Eight used pipette tips, with 5.7 mm collars at 9 mm pitch, are pushed off their cones by this part, which two 2 mm steel rods, knurled at their lower ends and 36 mm either side of the middle, drive 6 mm down; a tip resists with up to 4 N for about 0.1 mm, the springs add 7 N, and the thumb should need at most 30 N but may push with 60 N. Measured up from the seated collars' tops, the rods end at 6.5 mm, the head's lower edge is at 6 mm in the middle and 7.1 mm at the ends, and a fixed plate lies at 12.6 mm. During loading the tips rise on sprung cones, and this part must stop them after 1.5 to 2.2 mm and pass further push to the plate. The cones are at most 3.7 mm thick near the collars, the head's opening is 77.1 × 11.5 mm, screw heads under the plate reach 4 mm from the row's centreline, and 6,000 parts, autoclaved at 121 °C, are needed a year.

Eight tips met at once would need 8 × 4 + 7 = 39 N. So the face is bowed by 0.5 mm and meets like tips in pairs from the outside, after 1.60, 1.78, 1.91 and 1.98 mm. At most four resist together: 4 × 4 + 7 = 23 N. A row of unlike tips may still meet it together, which is to be tested.

The 4.3 mm holes clear the cones by about 0.3 mm and leave a 0.7 mm ledge on each collar. The part is an open box, 76.4 × 11 mm and 11 mm deep. Its rim stands 0.1 mm below the plate and lands there when tips are pushed on hard. The 1.3 mm walls fit between the screw heads and the head's opening. Met by the two middle tips alone, a 60 N push bends the box with 30 × 31.5 = 945 N mm, or 945 × 6 / 340 mm⁴ = 17 MPa at the rim.

Solid bosses at the ends take the rods in 1.94 mm press-fit holes. At full stroke the ends leave the head, so a 0.4 mm chamfer leads the rim back.

It is injection moulded in polypropylene, which stands the autoclave.

CAD program (FreeCAD, mm):

```python
"""Stripper. Its face is bowed, so that the outer tips leave first.

Z points up from the ends of the face, 1.5 mm above the seated collars' tops.
"""

import math

import FreeCAD as App
import Part
from FreeCAD import Vector

DRAFT = 0.6
PITCH, CHANNELS = 9, 8
ROW = [PITCH * (i - (CHANNELS - 1) / 2) for i in range(CHANNELS)]
STRIPPER_L, STRIPPER_W, STRIPPER_H, STRIPPER_WALL, STRIPPER_HOLE, STRIPPER_BOW = 76.4, 11, 11, 1.3, 4.3, 0.5
STRIPPER_LEAD = 0.4  # leads its rim back into the head
ROD_D = 2
ROD_X = 36
ROD_Y = 5


def rib(x, y, z0, z1, draft=DRAFT):
    """A block that narrows by the draft from z0 toward z1."""
    wires = []
    for z in (z0, z1):
        inset = abs(z - z0) * math.tan(math.radians(draft))
        xa, xb = min(x) + inset, max(x) - inset
        ya, yb = min(y) + inset, max(y) - inset
        wires.append(Part.makePolygon([
            Vector(xa, ya, z), Vector(xb, ya, z), Vector(xb, yb, z), Vector(xa, yb, z), Vector(xa, ya, z),
        ]))
    return Part.makeLoft(wires, True, True)


def rounded_wire(length, width, radius, z):
    """A centred rectangle with rounded corners, at height z."""
    x, y = length / 2, width / 2
    cx, cy = x - radius, y - radius
    up = Vector(0, 0, 1)
    return Part.Wire([
        Part.makeLine(Vector(-cx, -y, z), Vector(cx, -y, z)),
        Part.makeCircle(radius, Vector(cx, -cy, z), up, 270, 360),
        Part.makeLine(Vector(x, -cy, z), Vector(x, cy, z)),
        Part.makeCircle(radius, Vector(cx, cy, z), up, 0, 90),
        Part.makeLine(Vector(cx, y, z), Vector(-cx, y, z)),
        Part.makeCircle(radius, Vector(-cx, cy, z), up, 90, 180),
        Part.makeLine(Vector(-x, cy, z), Vector(-x, -cy, z)),
        Part.makeCircle(radius, Vector(-cx, -cy, z), up, 180, 270),
    ])


def rounded_block(length, width, radius, z0, z1, draft=DRAFT):
    """A block with rounded corners that narrows by the draft from z0 toward z1."""
    inset = abs(z1 - z0) * math.tan(math.radians(draft))
    return Part.makeLoft([
        rounded_wire(length, width, radius, z0),
        rounded_wire(length - 2 * inset, width - 2 * inset, radius - inset, z1),
    ], True, True)


bow = (STRIPPER_L / 2) ** 2 / (2 * STRIPPER_BOW)

room = rounded_block(STRIPPER_L - 2 * STRIPPER_WALL, STRIPPER_W - 2 * STRIPPER_WALL, 1,
                     STRIPPER_H, STRIPPER_BOW + STRIPPER_WALL)
for s in (-1, 1):
    room = room.cut(rib((s * (ROD_X - 2.1), s * STRIPPER_L), (-2.2, 2.2), 0, STRIPPER_H + 1))

part = rounded_block(STRIPPER_L, STRIPPER_W, 2, STRIPPER_H, -1)
rim = [e for e in part.Edges if e.CenterOfMass.z > STRIPPER_H - 0.001]
part = part.makeChamfer(STRIPPER_LEAD, rim)

bow_cylinder = Part.makeCylinder(bow, 2 * STRIPPER_W)
bow_cylinder.Placement = App.Placement(Vector(0, STRIPPER_W, STRIPPER_BOW - bow),
                                       App.Rotation(Vector(1, 0, 0), 90))
part = part.cut(bow_cylinder)
bowed_face = min(part.Faces, key=lambda f: f.CenterOfMass.z)
part = part.makeFillet(1, bowed_face.Edges)

part = part.cut(room)
depth = STRIPPER_BOW + STRIPPER_WALL
for x in ROW:
    part = part.cut(Part.makeCylinder(STRIPPER_HOLE / 2, 2 * depth, Vector(x, 0, -depth)))
for x in (-ROD_X, ROD_X):
    part = part.cut(Part.makeCylinder(ROD_D / 2 - 0.03, STRIPPER_H, Vector(x, 0, ROD_Y)))

result = part
Part.show(result)
```
